- Running surface for a spring-loaded PTFE lip seal at a robot joint's turning seam.
- Datum: the face of the housing's mouth.
- The seal needs a 110.6 mm bore. It is 2.2 mm wide, centred 2.5 mm inside the face, and enters from the face when the joint is closed.
- The housing is aluminium, 120 mm outside. Its mouth will be bored to suit this part, up to 113 mm and 6 mm deep.
- Motion: up to 180°/s, back and forth over two turns.
- Coolant mist and dust outside, IP54.
- 1,800 a year.

A sprung lip would wear a groove into bare aluminium, and mist would corrode it. So the lip gets its own ring of 304 stainless, turned from tube, parted off and polished. The rubbing speed is only 3.14 rad/s x 55.3 mm = 0.17 m/s, so I leave the surface unhardened; its wear has to be tested.

The bore is the seal's 110.6 mm. I make the outside 112.14 mm, a wall of 0.77. In a 112.2 mm seat that leaves 0.03 mm a side for adhesive, and the housing keeps 3.9 mm of metal round it. So thin a ring relies on the housing for its roundness.

At 5 mm long, the ring has the seal in its middle, with 1.4 mm to spare on each side. A 0.4 mm chamfer at the mouth guides the lip in.

CAD program (build123d, mm):

```python
"""Large seal track. z = 0 is the axis of the housing's neck: the mouth's face lies at z = -63, and z runs into the housing."""

import math
from dataclasses import dataclass
from build123d import *

GLUE_PLAY = 0.06
BAND = 8  # width of the ring that covers each seam
LIP_SEAT = 2
LIP_GAP = 0.3  # between the 110 mm rim that carries the seal and this ring's bore
SEAL_TRACK = (0.8, 5)
CAP_BOSS = 8.4
SPIGOT = 2
REAR_PLATE = 5
SEAL_SEAT = 6
BOARD = 1.6
MOUNT = 3
MAGNET_RING = 2
SENSOR_GAP = 1.4
CLIP_ROOM = 2.5
TUBE_NUT = 3
MOTOR_POLE = 2  # length of a pole on the motor's magnet ring, as the AS5304 reads it


@dataclass(frozen=True)
class JointSize:
    """Diameters and lengths of one size of joint, and the stations along its axis that follow from them."""

    name: str
    d: float  # barrel and neck
    front: float  # from the neck's axis to the barrel's mouth
    neck: float  # from the barrel's axis to the neck's shoulder
    seam: float  # where the cap's slanted seam crosses the axis
    top: float
    face: float  # the cap's rounded square
    dish: float
    wall: float
    screw: float
    screws: int
    dowel: float
    socket_d: float  # the neck's bore, which takes an output flange
    ledge: float  # width of that bore's floor
    ledge_depth: float
    gear_d: float
    gear_circle: float
    race_d: float  # between the rings of the crossed roller bearing
    race: float
    brim: float
    spline_d: float
    spline: float
    spline_circle: float
    teeth_d: float
    plate: float
    stator_d: float
    stator_bore: float
    stack: float
    winding: float
    rotor_bore: float
    bearing: tuple  # bore, outside, width
    seal_d: float
    seal: float
    nose_seal: tuple  # bore, outside, width
    circlip: tuple  # groove, thickness
    flats: float  # on both ends of the shaft
    shaft_bore: float
    tube: tuple  # outside, bore
    tube_bearing: tuple
    guard_bore: float  # a little under the bus that it grips
    rear_circle: float
    brake_d: float
    brake: float
    brake_screw: float
    pillar_circle: float
    post: float  # across the flats of the lower pillars
    mount_d: float
    board_gap: float  # from the mount to the drive board
    tracks: tuple  # outside and bore of the motor's magnet ring, outside of the output's

    r = property(lambda j: j.d / 2)
    shoulder_z = property(lambda j: -j.front - BAND)  # the next link's shoulder
    output_z = property(lambda j: 1 - j.front)
    race_z = property(lambda j: j.output_z + j.spline)
    brim_z = property(lambda j: j.race_z + j.race)
    plate_z = property(lambda j: j.brim_z + j.brim)
    seat_z = property(lambda j: j.plate_z + j.plate)
    stack_z = property(lambda j: j.seat_z + SPIGOT + 1 + j.winding)
    rear_z = property(lambda j: j.stack_z + j.stack + j.winding + 1 + SPIGOT)
    front_bearing_z = property(lambda j: j.seat_z + SPIGOT - j.bearing[2])
    spring_z = property(lambda j: j.rear_z + 1)
    rear_bearing_z = property(lambda j: j.spring_z - j.bearing[2])
    seal_z = property(lambda j: j.front_bearing_z - SEAL_SEAT)
    brake_z = property(lambda j: j.rear_z + REAR_PLATE)
    shaft_end_z = property(lambda j: j.brake_z + j.brake + 5)
    track_z = property(lambda j: j.shaft_end_z + 2 + MAGNET_RING)
    encoder_z = property(lambda j: j.track_z + SENSOR_GAP)
    mount_z = property(lambda j: j.encoder_z + BOARD)
    nut_z = property(lambda j: j.mount_z + MOUNT)
    tube_bearing_z = property(lambda j: j.nut_z - j.tube_bearing[2])
    drive_z = property(lambda j: j.nut_z + j.board_gap)
    boss_z = property(lambda j: j.top - CAP_BOSS)
    web_z = property(lambda j: j.output_z - 5)
    flange_z = property(lambda j: j.shoulder_z - LIP_SEAT)
    mouth_d = property(lambda j: j.gear_d + 2 * LIP_GAP)
    rear_bore = property(lambda j: j.stator_d - 3)
    rear_d = property(lambda j: j.rear_circle + 9)
    lead_circle = property(lambda j: j.stator_d - 9)
    lead_hole = property(lambda j: 2.5 * j.screw)
    brake_circle = property(lambda j: j.brake_d - 2.5 * j.brake_screw)
    brim_bore = property(lambda j: j.race_d - 4)
    plug_bore = property(lambda j: j.socket_d - 5 * j.screw)
    nose_d = property(lambda j: j.bearing[0] - 1)
    nose_z = property(lambda j: (j.output_z + 3, j.race_z + 4))
    nose_seal_z = property(lambda j: j.nose_z[0] - CLIP_ROOM - j.nose_seal[2])
    tip_z = property(lambda j: j.nose_seal_z - 0.8)
    tube_seat_z = property(lambda j: j.tip_z - 0.7)
    hub_z = property(lambda j: j.brake_z + j.brake - 8)
    tube_end_z = property(lambda j: j.nut_z + TUBE_NUT)
    seam_screw = property(lambda j: 2 * j.screw + 4)  # lengths of the screws
    gear_screw = property(lambda j: 10 * j.screw)
    output_screw = property(lambda j: 5 * j.screw + 5)
    board_d = property(lambda j: j.pillar_circle + 10)
    encoder_d = property(lambda j: j.tracks[0] + 13)
    pole_circle = property(lambda j: sum(j.tracks[:2]) / 2)
    poles = property(lambda j: round(math.pi * j.pole_circle / MOTOR_POLE))


LARGE = JointSize("Large", d=120, front=63, neck=70, seam=42, top=83, face=102, dish=68, wall=5, screw=4, screws=12, dowel=4,
                  socket_d=96, ledge=8, ledge_depth=12, gear_d=110, gear_circle=102, race_d=90, race=22, brim=3, spline_d=86, spline=10,
                  spline_circle=77, teeth_d=64, plate=5, stator_d=85, stator_bore=53, stack=18, winding=5, rotor_bore=32,
                  bearing=(25, 37, 7), seal_d=32, seal=4, nose_seal=(22, 28, 4), circlip=(21, 1.2), flats=22.5, shaft_bore=19,
                  tube=(17, 12), tube_bearing=(15, 21, 4), guard_bore=3.5, rear_circle=93, brake_d=71, brake=19, brake_screw=3,
                  pillar_circle=82, post=8, mount_d=78, board_gap=6, tracks=(50, 42, 34.5))


def chamfered(profile):
    """The corners of a closed profile of (r, z), or (r, z, chamfer)."""
    corners = []
    for before, (r, z, *chamfer), after in zip([profile[-1], *profile], profile, [*profile[1:], profile[0]]):
        ways = [(Vector(*other[:2]) - Vector(r, z)).normalized() * chamfer[0] for other in (before, after)] if chamfer else [Vector()]
        corners += [(r + way.X, z + way.Y) for way in ways]
    return corners


def turn(profile, on=Plane.XY, mode=Mode.ADD, radius=0):
    """Revolves a profile about a plane's z; radius rounds its corners off the axis."""
    with BuildSketch(Plane(on.origin, on.x_dir, -on.y_dir)) as section:
        with BuildLine():
            Polyline(chamfered(profile), close=True)
        make_face()
        if radius:
            fillet([v for v in section.vertices() if v.X > 0], radius)
    revolve(section.sketch, Axis(on.origin, on.z_dir), mode=mode)


def seal_track_profile(j):
    bore, r, end = j.mouth_d / 2, j.mouth_d / 2 + SEAL_TRACK[0] - GLUE_PLAY / 2, SEAL_TRACK[1] - j.front
    return [(bore, -j.front, 0.4), (r, -j.front), (r, end), (bore, end)]


j = LARGE

with BuildPart() as track:
    turn(seal_track_profile(j))

result = track.part
```
